Two plates carry the spring mechanism of a bus plug's switch; this is the one away from the handle, 600 a year. From the 15.7 mm shaft journal it meets three spacers with M8 threads, at 35 mm behind and 66 up, 38 in front and 195 down, and 65 behind and 195 down, and an 11.7 mm spring anchor 205 down; a 12 mm crank pin at 55 mm radius must stop 27° in front of straight down and 39° behind it, and a 12 mm stud at 40 mm radius swings up to 19° either side of level behind the shaft. A 35 mm spring from pin to anchor, its axis 16 mm off the plate, loads shaft and anchor here with 1.3 kN each, and a 25 mm square bar, centred 28 in front and 38 up, swings 26° toward the door through the plate's plane.

One flat plate can hold the bearings, guide two moving pins and stop one of them. I cut it by laser from 4 mm S355, brush the edges and zinc plate it. The anchor bears with 1,300 / (12 × 4) = 27 MPa and the shaft with less, so no bushes are needed.

The crank pin runs in a curved slot 12.6 mm wide, whose ends stop it at exactly the two angles asked for. The stud's slot is equally wide and gives it the full 19° either way.

The spring's radius is 17.5 mm and its axis only 16 mm away, so its side would rub. A tapered window between crank slot and anchor clears it.

From 32 mm below the shaft the front edge slopes back as it rises, which lets the square bar swing past. The spacer holes are 8.4 mm, and the anchor's 12 mm.

The model, in CadQuery:

```python
"""Inner plate."""

from math import cos, degrees, radians, sin
import cadquery as cq

PLAY = 0.3
CRANK_SWING = 66
ROTOR_SWING = 26
OVERRUN = 6
FRAME_T = 4
JOURNAL_D = 16
PIN_D = 12
CRANK_R = 55
ANCHOR_R = 205
STUD_R = 40
CRANK_ON, STUD_ON = 153, 270 - ROTOR_SWING / 2  # dead centre is at 180
CRANK_OFF = CRANK_ON + CRANK_SWING
PILLARS = [(35, 66), (-38, -195), (65, -195)]
ANCHOR_AT = (0, -ANCHOR_R)


def outline(points, radius):
    return cq.Workplane("YZ").polyline(points).close().extrude(FRAME_T).edges("|X").fillet(radius)


def polar(radius, angle):
    a = radians(90 + angle)
    return (radius * cos(a), radius * sin(a))


def arc_band(radius, start, end, width):
    inner, outer = radius - width / 2, radius + width / 2
    return (
        cq.Workplane("YZ")
        .moveTo(*polar(outer, start))
        .threePointArc(polar(outer, (start + end) / 2), polar(outer, end))
        .tangentArcPoint(polar(inner, end), relative=False)
        .threePointArc(polar(inner, (start + end) / 2), polar(inner, start))
        .tangentArcPoint(polar(outer, start), relative=False)
        .close()
        .extrude(FRAME_T)
    )


def track(radius, start, end):
    """Curved slot that is clear of a pin at its sides, and meets it at the two angles."""
    back = degrees(PLAY / radius)
    return arc_band(radius, start + back, end - back, PIN_D + 2 * PLAY)


def make_frame_plate(shape, bearing):
    """The ends of its curved slot stop the crank pin."""
    return (
        shape
        .pushPoints([(0, 0)]).circle(bearing / 2).cutBlind(FRAME_T)
        .pushPoints(PILLARS).circle(8.4 / 2).cutBlind(FRAME_T)
        .cut(track(CRANK_R, CRANK_ON, CRANK_OFF))
    )


plate = (
    make_frame_plate(outline([(-52, -222), (88, -222), (88, 80), (15, 80), (-14, 16), (-52, -32)], 6), JOURNAL_D)
    .cut(track(STUD_R, STUD_ON - OVERRUN, STUD_ON + ROTOR_SWING + OVERRUN))
    .cut(outline([(-35, -72), (43, -68), (19, -180), (-18, -180)], 4))
    .pushPoints([ANCHOR_AT]).circle(PIN_D / 2).cutBlind(FRAME_T)
)

result = plate
```
